Five leads enter a robot's wiring box through a spout in its cover, and something must seal them there against dust and splashes. Datum: the harness axis in the spout, x across, y away from the box's rim. The rim is at y = −19. Outside the box's wall the spout is open below. The spout's inside is 48 mm wide at the rim and 44 mm at its roof, y = 22, with 16 mm corners there. Leads, by diameter and place: 14 at (−6, 6), 10 at (7.5, 7), 6 at (10, −4), 8 at (−9, −7), 8 at (1, −10.5). They arrive with plugs fitted. About 40 mm of length is free, ending at the box's curved, 6 mm thick wall. The harness flexes outside with every elbow move. Oil mist is likely. 1,500 a year.

The seal has to grip five different leads and fill a drafted, rounded spout, so it is one block of nitrile rubber, which stands the oil, moulded to shape.

It is a little larger than its room: 50 mm wide at the rim and 46 mm at the top, against 48 and 44, and 1 mm deeper than the rim. Screwing on the cover squeezes it at the roof and both sides, and underneath on to the outer 3 mm of the rim, so it needs no fastener or glue.

The block is drawn 40 mm long, with a 1° taper along it. The inner end is cut to the curve of the box's wall, so the rubber ends on the rim. That leaves the full 40 mm only at one edge, and 12 to 18 mm round the leads, which holds them apart and keeps their flexing at least 8 mm outside the wall.

Each hole has its lead's own diameter. A knife slit to each hole, not drawn, lets leads in with their plugs on.

CAD program (CadQuery, mm):

```python
"""Spout grommet. The junction cover squeezes it on to the rim of the box, which its inner end follows."""

import math
import cadquery as cq

JUNCTION_FACE = 124
ELBOW_CLAMP = (134, 87, 156)
CLAMP_STEM = 56
JUNCTION = [(110, 266), (110, 122), (252, 112), (252, 266)]
JUNCTION_RADIUS = 34  # the corner that the spout meets
SERVO_LEAD = 8
SPOUT_LEADS = {"power trunk": (14, (-6, 6)), "signal trunk": (10, (7.5, 7)), "feeder": (6, (10, -4)), "J5": (SERVO_LEAD, (-9, -7)), "J6": (SERVO_LEAD, (1, -10.5))}
SPOUT_ANGLE, SPOUT_PLUG = 62, 40

floor = JUNCTION_FACE - ELBOW_CLAMP[1] - CLAMP_STEM - 1

# A tapered plug. A knife slit to each hole lets the leads in with their plugs on; the slits are left off
profile = (
    cq.Sketch()
    .polygon([(-25, floor), (25, floor), (23, floor + 43), (-23, floor + 43), (-25, floor)])
    .vertices("<Y")
    .fillet(1)
    .reset()
    .vertices(">Y")
    .fillet(17)
    .reset()
)
plug = cq.Workplane("XY").placeSketch(profile).extrude(SPOUT_PLUG, taper=1)
for d, at in SPOUT_LEADS.values():
    plug = plug.cut(cq.Workplane("XY").moveTo(*at).circle(d / 2).extrude(SPOUT_PLUG))

# The inside of the junction box, seen from the spout
angle = math.radians(SPOUT_ANGLE)
seat = cq.Plane(origin=(0, 0, SPOUT_PLUG), xDir=(math.sin(angle), 0, math.cos(angle)), normal=(0, -1, 0))
junction = (
    cq.Workplane(seat)
    .center(-ELBOW_CLAMP[0], -ELBOW_CLAMP[2])
    .polyline(JUNCTION)
    .close()
    .offset2D(-3)
    .extrude(50, both=True)
    .edges("|Y")
    .edges("<Z")
    .fillet(JUNCTION_RADIUS - 3)
)

result = plug.cut(junction)
```
